One of a robot's legs has to stop a thin spindle from spinning. Its fork holds this part on a hinge, and this part grips the spindle.

Taking the crossing of hinge axis and spindle as zero:
- The spindle is a hardened 5 mm rod that passes right through. Collars on it bear against this part at +17 and -17 mm.
- Two dowel pins, 4 mm thick and 12 mm long, form the hinge. They are fixed in this part and end 17 mm out. The fork's thrust faces stand 12.15 mm out.
- The grip must hold 0.06 N m. It must also slacken with a hex key, so that the spindle can be turned by hand, with nothing taken off.
- The leg pulls or pushes with up to 120 N.
- One piece a year, for a dry room.

Only 0.06 N m has to be held, so an M4 set screw on the rod should do; at 2.5 mm radius that is 24 N of friction. It stands 6 mm above the hinge, square to the pins, and an 8 mm screw ends 1.5 mm below the surface, where nothing catches on it.

The spindle turns only when someone sets it, so there are no bearings. A reamed 5.03 mm bore, 34 mm long, guides the rod, and the end faces meet the collars. The outside is 24 mm, which leaves 0.15 mm to each thrust face.

Both hinge pins are pressed into one 3.98 mm hole, reamed straight across. They stop 2.5 mm short of the bore, so they can't touch the rod.

It is turned from 6061: a single piece, lightly loaded, and carried by the spindle.

The part in CadQuery (millimetres):

```python
"""Lock sleeve. Has no bearings, and its collars stand on its faces. Its set screw clamps the spindle, so that its leg holds the tool against spinning; with the screw slack, the tool is turned by hand."""

import cadquery as cq

LEAD_IN = 0.3
DOWEL_TIGHT = 0.02
DOWEL_FREE = 0.03
SPINDLE_D = 5
SLEEVE_D = 24
SLEEVE_L = 34
SLEEVE_CHAMFER = 1.2
TRUNNION_D = 4
LOCK_THREAD = 4
LOCK_Z = 6


def half_section(points):
    """A turned piece's section, from (radius, z) corners."""
    return cq.Workplane("XZ").polyline(points).close()


def tap(plane, origin, d, depth):
    """A metric thread, plain at its major diameter."""
    return cq.Workplane(plane, origin=origin).circle(d / 2).extrude(depth)


r, h, b, c = SLEEVE_D / 2, SLEEVE_L / 2, (SPINDLE_D + DOWEL_FREE) / 2, LEAD_IN
upper = [(r, h - SLEEVE_CHAMFER), (r - SLEEVE_CHAMFER, h), (b + c, h), (b, h - c)]
trunnion = cq.Workplane("YZ").circle((TRUNNION_D - DOWEL_TIGHT) / 2).extrude(SLEEVE_D, both=True)

result = (
    half_section(upper + [(x, -z) for x, z in upper[::-1]])
    .revolve(360, (0, 0, 0), (0, 1, 0))
    .cut(trunnion)
    .cut(tap("XZ", (0, 0, LOCK_Z), LOCK_THREAD, -SLEEVE_D))
)
```
